- Carries 9 kg of electrics in a machine's base. Datum: middle of the base's lower front edge, y back, z up.
- Side ledges: top z 6, x ±445 to ±465; M4 from below at x ±455, y 130, 440, 750.
- Rear panel: y 830; M4 at x 0, ±430, z 21.
- Front panel: y 52. A 5 mm earth lug fits behind it; a 12 mm finger must not.
- Units (screw spacing, centre x, y; the supplies have threaded cases): motor supplies M4 50x150, ±370, 280; tool supplies M4 50x150, ±190, 325; logic supplies M3 0x55, ±62, 300; drivers M4 0x114, ±120/167/214/323/370, 530; valves M3 0x40, ±14/42/70, 500; boards M3 138x88, ±190, 170; terminal rail M4 284x0, 0, 720; earth M4, 60, 785.
- Cooling air enters below, near the front.
- 120 yearly.

One sheet can hold every unit, so the electrics are wired on the bench and go into the base as one. I use 2 mm galvanised steel. It takes press-in nuts and needs no coating, and the laser cuts all the holes in one pass.

The sides rest on the ledges, but the front and rear edges span about 890 mm between them. Both are bent up 24 mm to stiffen them. The rear flange also takes the rear panel's three screws. The middle of the sheet may still sag a few millimetres, which harms nothing.

The front flange stands at y 60. That leaves 8 mm behind the front panel, enough for the earth lug and too narrow for a finger. Thirteen slots of 90 by 5 mm let cooling air in, and 5 mm keeps fingers out there too.

The power supplies have threaded cases, so they get plain holes and screws from below. The other units get press-in nuts or standoffs, and can be removed from above.

The part in FreeCAD (millimetres):

```python
"""Floor."""

import FreeCAD as App
import Part
from FreeCAD import Vector

BACK = Vector(0, 1, 0)
FRONT = Vector(0, -1, 0)
UP = Vector(0, 0, 1)
DOWN = Vector(0, 0, -1)
BOTH = (1, -1)
CLEARANCE = {3: 3.4, 4: 4.5, 5: 5.5, 6: 6.6}
CLINCH_NUTS = {3: (4.2, 6.3, 1.5), 4: (5.4, 7.9, 2)}  # shank, across, high


def corners(x, y, z=0):
    return [Vector(i * x / 2, j * y / 2, z) for i in BOTH for j in BOTH]


def at(places, points):
    return [place + point for place in places for point in points]


HALF_W, BASE_FRONT, BASE_BACK = 495, 52, 830
SIDE_T = 30
LEDGE_W = 20
FLOOR_LEDGE = 6
INNER_W = HALF_W - SIDE_T
SHEET = 2
BEND_R = 2
FLOOR_FLANGE = 24
FLOOR_FRONT = BASE_FRONT + 8  # the gap behind the front panel takes its earth lug, but no finger
FLOOR_Z = FLOOR_LEDGE + SHEET
REAR_SILL_BOLTS = [Vector(x, BASE_BACK, 21) for x in (-430, 0, 430)]
FLOOR_BOLTS = [Vector(s * (INNER_W - LEDGE_W / 2), y, FLOOR_LEDGE) for s in BOTH for y in (130, 440, 750)]
DRIVER_X = {"tilt": 120, "rotate": 167, "Y": 214, "X": 323, "Z": 370}
DRIVER_Y = 530
DRIVER_PLACES = [Vector(s * x, DRIVER_Y, FLOOR_Z) for s in BOTH for x in DRIVER_X.values()]
DRIVER_BOLTS = [Vector(0, s * 57, 0) for s in BOTH]
MOTOR_SUPPLY_AT = (370, 280)
LOGIC_SUPPLY_AT = (62, 300)
TOOL_SUPPLY_AT = (190, 325)
MOTOR_SUPPLY_PLACES, TOOL_SUPPLY_PLACES, LOGIC_SUPPLY_PLACES = (
    [Vector(s * x, y, FLOOR_Z) for s in BOTH] for x, y in (MOTOR_SUPPLY_AT, TOOL_SUPPLY_AT, LOGIC_SUPPLY_AT))
SUPPLY_BOLTS = corners(50, 150)  # LRS-350 case
LOGIC_SUPPLY_BOLTS = [Vector(0, s * 27.5, 0) for s in BOTH]  # LRS-75 case
BOARD_AT, BOARD_HOLES = (190, 170), corners(138, 88)
BOARD_PLACES = [Vector(s * BOARD_AT[0], BOARD_AT[1], FLOOR_Z) for s in BOTH]
DIN_Y, DIN_L = 720, 300  # TS35 rail to EN 60715
DIN_BOLTS = [Vector(s * (DIN_L / 2 - 8), DIN_Y, FLOOR_Z) for s in BOTH]
VALVE_AT, DUMP_VALVE_AT, PRESSURE_SWITCH_AT = (70, 500), (42, 500), (14, 500)
VALVE_PLACES = [Vector(s * x, y, FLOOR_Z) for x, y in (VALVE_AT, DUMP_VALVE_AT, PRESSURE_SWITCH_AT) for s in BOTH]
VALVE_BOLTS = [Vector(0, s * 20, 0) for s in BOTH]
EARTH_BOLTS = [Vector(60, 785, FLOOR_Z)]


def trough(front, back, bottom, radius):
    """A block across the floor, rounded along its two lower edges."""
    block = Part.makeBox(2 * (INNER_W - 1), back - front, FLOOR_LEDGE + FLOOR_FLANGE - bottom,
                         Vector(1 - INNER_W, front, bottom))
    edges = [e for e in block.Edges
             if abs(e.CenterOfMass.x) < 0.01 and abs(e.CenterOfMass.z - bottom) < 0.01
             and e.BoundBox.XLength > INNER_W]
    return block.makeFillet(radius, edges)


def slot(x, y, length, width):
    """A slot through the floor, long in y."""
    r = width / 2
    h = length / 2 - r
    z = FLOOR_LEDGE
    a, b = Vector(x + r, y - h, z), Vector(x + r, y + h, z)
    c, d = Vector(x - r, y + h, z), Vector(x - r, y - h, z)
    wire = Part.Wire([
        Part.LineSegment(a, b).toShape(),
        Part.Arc(b, Vector(x, y + h + r, z), c).toShape(),
        Part.LineSegment(c, d).toShape(),
        Part.Arc(d, Vector(x, y - h - r, z), a).toShape(),
    ])
    return Part.Face(wire).extrude(Vector(0, 0, SHEET))


def bore(d, points, way=DOWN):
    return [Part.makeCylinder(d / 2, SHEET, point, way) for point in points]


floor = trough(FLOOR_FRONT, BASE_BACK, FLOOR_LEDGE, BEND_R + SHEET)
floor = floor.cut(trough(FLOOR_FRONT + SHEET, BASE_BACK - SHEET, FLOOR_Z, BEND_R))

cuts = [slot(x, 150, 90, 5) for x in range(-72, 73, 12)]  # air inlet
cuts += bore(CLEARANCE[4], at(MOTOR_SUPPLY_PLACES + TOOL_SUPPLY_PLACES, SUPPLY_BOLTS))
cuts += bore(CLEARANCE[3], at(LOGIC_SUPPLY_PLACES, LOGIC_SUPPLY_BOLTS))
cuts += bore(CLINCH_NUTS[4][0], at(DRIVER_PLACES, DRIVER_BOLTS) + DIN_BOLTS + EARTH_BOLTS)
cuts += bore(CLINCH_NUTS[3][0], at(VALVE_PLACES, VALVE_BOLTS))
cuts += bore(CLINCH_NUTS[4][0], REAR_SILL_BOLTS, FRONT)
cuts += bore(CLINCH_NUTS[4][0], FLOOR_BOLTS, UP)
cuts += bore(4.2, at(BOARD_PLACES, BOARD_HOLES))  # self-clinching standoffs

result = floor.cut(cuts)
Part.show(result)
```
